Four supports carry the plastic top cover of a floor vehicle; all four should be the same part. 800 a year.

Zero is the top of the steel base plate, which is 4.76 mm thick and has a 6.6 mm hole under each support. The cover's underside is at 247.2 mm. The cover is 4 mm ABS with a 10.5 mm hole, its edge countersunk at 90° for an M6 head. The screw must end flush, and must not crush the ABS when a dealer overtightens it.

On the rear pair, a cable tray is screwed on from the side with M4 at 210.7 mm. Also on that pair, a fork on the rear cover, with a slot 16.4 mm wide, slides on at about 153 mm and must fit without rattling.

Somebody will kneel on the cover: allow 800 N on one support.

The fork's slot sets the thickness: 15.875 mm bar leaves 0.5 mm of play. In aluminium that is plenty, as 800 N makes 4 MPa. The shoulder under the cover presses the ABS with 800 N on 111 mm², or 7 MPa, which it stands.

Left alone, the fork's 0.5 mm of play would rattle. So each rear pillar gets a patch of 1 mm self-adhesive felt at 153 mm, on one side only, where the slot's flank squeezes it to 0.5 mm. The felt goes on in assembly, so all four pillars stay the same part.

The pillar is 247.24 mm long to that shoulder. Above it a 10 mm neck rises 1.5 mm into the cover's hole. The neck is countersunk at 90° to 8.44 mm, just where the cone of a flush M6 head arrives 2.5 mm below the surface. So the screw tightens metal on metal. The head's rim only holds the cover down, and sits at the same height whatever the sheet's thickness.

A short screw may lack full thread for three pitches, or 3 mm, under its head. In a thread that started right under the cone it could jam before it seats, and stand up to 3 mm proud. The head ends 1.22 mm below the neck's top, so full thread may begin only at 4.22 mm. The upper thread is therefore bored out to 6.6 mm for the first 4.5 mm. An M6 x 16 screw still grips 9 mm of thread.

Both ends have M6 threads that reach 15 mm deep, the upper one from the neck's top: one for the cover, one for a screw from under the base plate. The M4 cross hole at 210.7 mm clears the upper thread. All four get it, so there is one part to stock.

Bar faced, bored, tapped and necked on the lathe; the cross hole is tapped in a jig. Black anodised.

The part in CadQuery (millimetres):

```python
"""Pillar. The flush screw seats in its neck, so that it does not crush the shell and stands no higher whatever the shell's thickness. The cross hole takes the cable bridge."""

from math import radians, tan
import cadquery as cq

T5 = 4.76
PITCH = {3: 0.5, 4: 0.7, 5: 0.8, 6: 1, 8: 1.25, 10: 1.5}
CORE = {3: 2.5, 4: 3.3, 5: 4.2, 6: 5, 8: 6.8, 10: 8.5}
SINK = 2.24  # ISO 10642 head, in thread diameters
LEAD_IN = 0.5
PILLAR_THREAD = (6, 15)
TOP_Z = 285
WALL = 4
BASE_Z = 29
FLOOR_Z = BASE_Z + T5
PILLAR_D = 15.875  # on the rear pair, a patch of 1 mm felt at 153 mm takes up the fork's play
PILLAR_NECK = 10
PILLAR_NECK_H = 1.5
PILLAR_RELIEF, PILLAR_RELIEF_H = 6.6, 4.5  # bored out of the upper thread, as a short screw may lack full thread under its head
PILLAR_L = TOP_Z - WALL - FLOOR_Z
PILLAR_CONE = SINK * PILLAR_THREAD[0] - 2 * (WALL - PILLAR_NECK_H)
BRIDGE_SCREW_Z = 244.5


def drill_depth(m, depth):
    return depth + 3 * PITCH[m]


def blind_thread(m, depth):
    """Thread of this depth, with the tap drill's hole and point beyond it."""
    core, floor = CORE[m] / 2, drill_depth(m, depth)
    return (
        cq.Workplane("XZ")
        .polyline([(0, 0), (0, -floor - core / tan(radians(59))), (core, -floor), (core, -depth), (m / 2, -depth), (m / 2, 0)])
        .close()
        .revolve(360, (0, 0), (0, 1))
    )


head = PILLAR_L + PILLAR_NECK_H
thread = blind_thread(*PILLAR_THREAD)
bridge_hole = (
    cq.Workplane("YZ", origin=(0, 0, BRIDGE_SCREW_Z - FLOOR_Z))
    .circle(4 / 2)
    .extrude(PILLAR_D, both=True)
)

pillar = (
    cq.Workplane("XY")
    .circle(PILLAR_D / 2)
    .extrude(PILLAR_L)
    .faces("<Z")
    .edges()
    .chamfer(LEAD_IN)
    .faces(">Z")
    .workplane(origin=(0, 0, PILLAR_L))
    .circle(PILLAR_NECK / 2)
    .extrude(PILLAR_NECK_H)
    .cut(thread.translate((0, 0, head)))
    .cut(thread.rotate((0, 0, 0), (1, 0, 0), 180))
    .faces(">Z")
    .workplane(origin=(0, 0, head))
    .cskHole(PILLAR_RELIEF, PILLAR_CONE, 90, depth=PILLAR_RELIEF_H)
    .cut(bridge_hole)
)

result = pillar
```
